Design the fork that carries the castering wheel of a trailer's support leg. All sizes start where the leg's axis meets the top of the fork.

The leg is a tube, 40 mm outside and 33 mm inside, with its end cut at 25°; the fork is fixed to it for good. Round it comes a fixed column, 48 mm outside and 41 mm inside, cut at the same angle. When the leg is wound in, that column must seat on the fork and keep it straight. The slope rises towards the wheel.

The axle lies 71 mm behind the axis and 92 mm below the datum. It is an M12 bolt through a sleeve 57 mm long, clamped between the fork's sides. The wheel is 200 mm across and 47 mm wide at the tyre; its hub is 56 mm wide.

The wheel pushes up with 3.9 kN. Water that runs down inside the tube must get out. We make 20,000 a year for outdoor use.

I bend a U from one strip of S355MC, the cold-forming grade. Its crown slopes at 25°, so it serves both as the leg's foot and as the seat for the column. It reaches 27 mm down the slope and 38 mm up it, which covers the column's slanted end of 26.5 mm each way. The column clears the leg by only 0.5 mm all round, so it lands on the weld bead at the leg's foot, about 3 mm before it would meet the crown.

The legs sweep back to the axle and end in a 19 mm radius round a 12.5 mm hole. The tyre has 5 mm of air at each side and about 7 mm under the crown; the hub has 0.5 mm at each side.

The trail decides the thickness. Each leg twists its side of the 65 mm wide crown with 1,962 x 0.071 = 139 N m. At 6 mm that is about 179 MPa in shear; at 5 mm it could reach 257 MPa, beyond the yield of about 205 MPa.

A progressive die pierces, notches and bends it, with an inside radius of 7.5 mm, over the thickness. A 10 mm hole in the crown drains the tube. It sits 13 mm down the slope from the leg's axis, where its edge reaches the tube's inner wall. On the axis its edge would end 13 mm short of the tube's low side, and a pool up to 5.6 mm deep would stay in. The fork is plated after welding.

CAD program (CadQuery, mm):

```python
"""Fork, drawn with its crown level; in use it is tilted by 25 degrees.

The origin is where the leg's axis meets the top of the crown.
u (x) runs down the crown's slope, away from the wheel, and v (z) stands square to the crown.
"""

from math import cos, radians, sin
import cadquery as cq

TYRE_D = 200
AXLE_Z = TYRE_D / 2
FORK_T, FORK_GAP, FORK_BEND_R = 6, 57, 7.5
CROWN_SLOPE, CROWN_Z, CROWN_REAR, CROWN_FRONT = 25, 192, -38, 27
TRAIL, FORK_TIP_R, AXLE_HOLE = 71, 19, 12.5
FORK_REAR_TOUCH, FORK_FRONT_TOUCH = 166, -36  # where the leg's edges run into its round tip, degrees
DRAIN_D, DRAIN_U = 10, 13  # the hole's edge reaches the tube's inner wall at its low side
AXLE_U = -TRAIL * cos(radians(CROWN_SLOPE)) + (CROWN_Z - AXLE_Z) * sin(radians(CROWN_SLOPE))
AXLE_V = -TRAIL * sin(radians(CROWN_SLOPE)) - (CROWN_Z - AXLE_Z) * cos(radians(CROWN_SLOPE))


def fork_leg():
    """A leg's outline in u and v, up to the top of the crown."""
    axle, bend_v = cq.Vector(AXLE_U, AXLE_V), -FORK_T - FORK_BEND_R
    rear, front = (
        cq.Vector(cos(radians(a)), sin(radians(a))) * FORK_TIP_R for a in (FORK_REAR_TOUCH, FORK_FRONT_TOUCH)
    )
    rear_edge = cq.Edge.makeTangentArc(
        axle + rear, cq.Vector(rear.y, -rear.x), cq.Vector(CROWN_REAR, bend_v)
    )
    front_edge = cq.Edge.makeTangentArc(
        axle + front, cq.Vector(-front.y, front.x), cq.Vector(CROWN_FRONT, bend_v)
    )
    return (
        cq.Sketch()
        .arc((AXLE_U, AXLE_V), FORK_TIP_R, FORK_REAR_TOUCH, 360 + FORK_FRONT_TOUCH - FORK_REAR_TOUCH)
        .edge(rear_edge)
        .edge(front_edge)
        .segment((CROWN_REAR, bend_v), (CROWN_REAR, 0))
        .segment((CROWN_REAR, 0), (CROWN_FRONT, 0))
        .segment((CROWN_FRONT, 0), (CROWN_FRONT, bend_v))
        .assemble()
    )


leg, deep = fork_leg(), 2 * TYRE_D
inside = (
    cq.Workplane("XY", origin=(0, 0, -deep / 2))
    .box(TYRE_D, FORK_GAP, deep - 2 * FORK_T)
    .edges("|X")
    .fillet(FORK_BEND_R)
)
drain = cq.Workplane("XY").center(DRAIN_U, 0).circle(DRAIN_D / 2).extrude(-deep)
axle_hole = cq.Workplane("XZ").center(AXLE_U, AXLE_V).circle(AXLE_HOLE / 2).extrude(FORK_GAP, both=True)

result = (
    cq.Workplane("XY", origin=(0, 0, -deep / 2))
    .box(TYRE_D, FORK_GAP + 2 * FORK_T, deep)
    .edges("|X")
    .fillet(FORK_BEND_R + FORK_T)
    .cut(inside)
    .intersect(cq.Workplane("XZ").placeSketch(leg).extrude(FORK_GAP, both=True))
    .cut(drain)
    .cut(axle_hole)
)
```
